Design the inner section of a quadcopter's arm, between the body and the fold hinge. Distances run outwards from its inner end.
- Two clamps, bored 30.05 mm, hold it at 0 to 14.5 mm and at 41 to 55.5 mm. Each pinches it over its first 7 mm with two screws of 670 N.
- The hinge's socket, bored 30.2 mm, starts at 158 mm and has its floor at 188 mm. It is bonded on.
- Rivets, of aluminium: one of 2.4 mm from above at 11 mm; two of 3 mm, from above and below, at 167 mm.
- The motor lifts 51 N at 489.5 mm. Bending of this section may move the motor by 1.5 mm at most.
- Motor leads in a 10 mm sleeve run inside, and slide 27 mm when the arm folds.
- Mass limit 35 g. Outdoors, −20 to +40 °C.
- 800 a year.

The clamps and socket fix 30 mm outside; material and wall are open. The load's lever falls from 434 mm at the outer clamp to 301.5 mm at the tube's end. With a 1 mm wall, I is 9,590 mm⁴, and at 80 GPa the motor moves 51 × (434³ − 301.5³) / (3 × 80,000 × 9,590) = 1.2 mm. The tube also bends between the clamps, over 41 mm, which adds 51 × 434² × 41 / (3 × 80,000 × 9,590) = 0.17 mm. That makes 1.4 mm in all.

An aluminium tube of the same size would be too soft, at 1.6 mm, and would weigh 46 g. Roll-wrapped carbon/epoxy weighs about 27 g, so I take that, with plies 0/90/0/0 under a plain weave. The order must ask for at least 80 GPa along the tube: an all-woven one has about 60, and would give 1.8 mm. Bending stress at the outer clamp is 22,100 / 639 = 35 MPa, and the 28 mm bore has ample room for the leads. The clamps' pinch puts more on the wall, 670 / (7 × 1) = 96 MPa around the tube, which the crosswise ply and the weave can bear.

The tube is sawn to 188 mm and drilled. The 3.1 mm hole at 167 mm goes through both walls. The 2.5 mm hole at 11 mm goes through the top wall only, inside the inner clamp, where little bending is left. Carbon corrodes aluminium in the wet, so the rivets are set in wet epoxy.

The bore's edge at the inner end is rounded to a 0.5 mm radius with fine abrasive paper. Left sharp from the saw, it would chafe the leads' sleeve at every fold, and could in time wear through to the leads, which the carbon would then short.

The part in build123d (millimetres):

```python
"""Inner tube."""

from build123d import *

TUBE_D, TUBE_WALL = 30, 1
BORE_EDGE_R = 0.5  # at the inner end, where the leads slide
TUBE_START = 88  # from the middle of the frame
CLAMP_BAND, CLAMP_GAP = 7, 0.5
CLAMP_L = 2 * CLAMP_BAND + CLAMP_GAP
CLAMP_ROWS = (CLAMP_BAND / 2, CLAMP_L - CLAMP_BAND / 2)
HINGE_R = 288
INNER_RIVET_X = -33
INNER_TUBE_END = -12
RIVET_HOLE_D = 3.1
FLUSH_HOLE_D = 2.5
INNER_TUBE_L = HINGE_R + INNER_TUBE_END - TUBE_START
INNER_TUBE_RIVET = HINGE_R + INNER_RIVET_X - TUBE_START
BASE = (Align.CENTER, Align.CENTER, Align.MIN)

with BuildPart() as tube:
    with BuildSketch(Plane.YZ):
        Circle(TUBE_D / 2)
        Circle(TUBE_D / 2 - TUBE_WALL, mode=Mode.SUBTRACT)
    extrude(amount=INNER_TUBE_L)
    fillet(tube.faces().sort_by(Axis.X)[0].inner_wires()[0].edges(), BORE_EDGE_R)
    with Locations((INNER_TUBE_RIVET, 0, 0)):
        Hole(RIVET_HOLE_D / 2)
    with Locations((CLAMP_ROWS[1], 0, 0)):
        Cylinder(FLUSH_HOLE_D / 2, TUBE_D / 2, align=BASE, mode=Mode.SUBTRACT)

result = tube.part
```
